When a grab lifts a stone, the shells can press it against the frame's underside with 120 kN. Design the plate that takes this, 80 a year.

Datum: the rotator axis, in plan. Frame sides have their inner faces at y = ±340. Two tie webs stand on the plate at y = ±162 to 192. The frame is open at both x ends.

On the −x side the link's lower end swings through the plate's level. It comes as near as x = −134 and reaches 142 mm to one side and 158 mm to the other.

Screws above must be fitted and tightened from below, straight up: 24 M16 on a 584 mm circle starting on the x axis, M12 at (−52, ±54) and M10 at (0, ±29). A driver must also reach an access hole at (0, 238). The largest head is 24 mm.

The plate works as a beam between the tie webs, whose inner faces are 324 mm apart. Taken as simply supported, 120 kN in the middle gives 120 × 324 / 4 = 9,720 kNmm. Beside the notch for the link 360 mm of plate is left. At 25 mm thick that means 259 MPa, below the 345 MPa yield of S355. At 20 mm it would be 405.

It is cut from plate, 470 × 680 mm, and welded to sides and webs. The notch is 110 mm deep and 322 mm wide. It clears the link by 9 mm in depth and by at least 3 mm at each side, with 20 mm radii in its inner corners.

The length leaves ten of the ring's screws reachable past the ends. The other fourteen each have a 26 mm hole, which passes the whole screw. With those for the M12 and M10 screws and the access hole, that makes 19 holes.

The model, in CadQuery:

```python
"""Belly plate."""

import math
import cadquery as cq

FRAME_W = 720
FRAME_T = 20
BELLY_L = 470
BELLY_T = 25
BELLY_NOTCH = (110, 322)
OUTER_CIRCLE = 584
INNER_CIRCLE = 476
RING_SCREWS = 24
MOUNT_AT = (-52, 54)
BLOCK_SPINDLE_SCREWS = 29


def sin(degrees):
    return math.sin(math.radians(degrees))


def cos(degrees):
    return math.cos(math.radians(degrees))


def polar(r, degrees):
    return (r * cos(degrees), r * sin(degrees))


def row(count, pitch):
    return [(k - (count - 1) / 2) * pitch for k in range(count)]


OUTER_SCREWS = [polar(OUTER_CIRCLE / 2, k * 360 / RING_SCREWS) for k in range(RING_SCREWS)]
BLOCK_HOLES = [(MOUNT_AT[0], side * MOUNT_AT[1]) for side in (-1, 1)]
SPINDLE_SCREWS = [(0, y) for y in row(2, 2 * BLOCK_SPINDLE_SCREWS)]
HEAD_HOLE_D = 26
ACCESS_AT = (0, INNER_CIRCLE / 2)
DRIVER_HOLES = [*[at for at in OUTER_SCREWS if abs(at[0]) < BELLY_L / 2], *BLOCK_HOLES, *SPINDLE_SCREWS, ACCESS_AT]  # in the belly plate, under each screw

x, y, notch_x, notch_y = BELLY_L / 2, FRAME_W / 2 - FRAME_T, BELLY_NOTCH[0] - BELLY_L / 2, BELLY_NOTCH[1] / 2

result = (
    cq.Workplane("XY")
    .polyline([(-x, -y), (x, -y), (x, y), (-x, y), (-x, notch_y), (notch_x, notch_y), (notch_x, -notch_y), (-x, -notch_y)])
    .close()
    .extrude(BELLY_T)
    # inner corners of the notch
    .edges("|Z")
    .filter(lambda e: abs(e.Center().x - notch_x) < 1)
    .fillet(20)
    # mouth of the notch
    .edges("|Z")
    .filter(lambda e: abs(e.Center().x + x) < 1 and abs(e.Center().y) < notch_y + 1)
    .fillet(10)
    .faces(">Z")
    .workplane(origin=(0, 0, 0))
    .pushPoints(DRIVER_HOLES)
    .hole(HEAD_HOLE_D)
)
```
